- The cockpit cover on the nose of a foam toy jet. It is the first thing seen in the shop picture, should catch the light like glass, and carries no load in flight.
- It fills a cockpit 24 mm long. Datum: the front edge of the cockpit's sill. The sill rises 5.5 mm toward the rear; the end walls lean outward by 5°.
- The nose's skin stands about 5.5 mm above the sill at the front wall and 9.5 mm at the rear wall. The cover should run into it at both ends.
- A raised step of foam, 3.5 mm high and about 19 mm wide at mid-length, stands on the sill inside the cover.
- Every gram here is far ahead of the rotors and upsets the balance.
- Knocks from collisions; dry use.
- 100,000 a year.

Gloss and low weight settle this piece. ABS takes a shine straight from a polished cavity, so there is no painting. The cover is a shell with a 0.95 mm wall, open below and at both ends, because the cockpit's own walls close the ends.

Its lower edge follows the sloping sill, and the ends lean with the cockpit walls, 0.1 mm clear of them for glue. Inside, the shell passes the foam step with about 0.2 mm a side. The step centres it and gives the glue a band 3.5 mm high, where the edge alone would offer about 1 mm.

The top swells to nearly 13 mm above the sill, a little behind the middle, then falls to meet the nose. The flanks lean inward as they rise, so the shell leaves the mould without slides.

CAD program (build123d, mm):

```python
"""Canopy, in the whole craft's coordinates: the nose points to -y, and the front edge of the sill lies at y = -124, z = 34.9."""

import math
from build123d import *

DRAFT = 1  # degrees, on moulded walls
GLUE_GAP = 0.1
CHINE_LEAN = (12, 13)  # degrees, above and below the chine
CANOPY_ROWS = [
    (-127, 10, 26, 30, 37.8, 2.3, 2),
    (-122, 11.2, 26, 30, 42.2, 2.3, 2),
    (-117, 12.2, 26, 30, 46.5, 2.3, 2),
    (-112, 13, 26, 30, 49.8, 2.3, 2),
    (-107, 13.5, 26, 30, 51.5, 2.3, 2),
    (-102, 13.8, 26, 30, 51, 2.3, 2),
    (-97, 13.9, 26, 30, 49.2, 2.3, 2),
]
SILL = [(-124, 34.9), (-100, 40.4)]  # y, z at the front and the back of the cockpit
COCKPIT_LEAN = 5  # degrees, of its front and back walls
CANOPY_WALL = 0.95


def lean(height, angle=DRAFT):
    """How far a wall with that draft moves over its height."""
    return height * math.tan(math.radians(angle))


def hull_section(y, half, bottom, chine, top, *fullness):
    """A rounded section across the nose, widest at its chine, from which both halves lean in."""
    edges = []
    for rise, full, angle in zip((top - chine, bottom - chine), fullness, CHINE_LEAN):
        inward, points = lean(abs(rise), angle), []
        for k in range(13):
            c, s = math.cos(k * math.pi / 12), math.sin(k * math.pi / 12) if k % 12 else 0
            r = (abs(c) ** full + s**full) ** (-1 / full)
            points.append(Vector((half - inward * r * s) * r * c, y, chine + rise * r * s))
        ways = [Vector(-inward, 0, way * rise) * (math.pi / 12) for way in (1, -1)]
        edges.append(Edge.make_spline(points, ways, parameters=list(range(13)), scale=False))
    return Wire(edges)


def hull(rows, inset=0):
    """A smooth body through its rows, or the one that lies inset inside it."""
    sections = []
    for k, (y, half, bottom, chine, top, *fullness) in enumerate(rows):
        before, after = rows[max(k - 1, 0)], rows[min(k + 1, len(rows) - 1)]
        slope = (after[4] - before[4]) / (after[0] - before[0])
        sections.append(hull_section(y, half - 1.05 * inset, bottom + inset, chine, top - inset * math.hypot(1, slope), *fullness))
    return Solid.make_loft(sections)


def cockpit(inset=0):
    """The room above the sill, between its front and back walls."""
    (front, low), (back, high) = SILL
    rise = 20
    with BuildPart() as room:
        with BuildSketch(Plane.YZ):
            flare = lean(rise, COCKPIT_LEAN)
            Polygon((front + inset, low), (back - inset, high), (back - inset + flare, high + rise), (front + inset - flare, low + rise), align=None)
        extrude(amount=25, both=True)
    return room.part


with BuildPart() as canopy:
    add(hull(CANOPY_ROWS))
    add(cockpit(GLUE_GAP), mode=Mode.INTERSECT)
    add(hull(CANOPY_ROWS, CANOPY_WALL), mode=Mode.SUBTRACT)

result = canopy.part
```
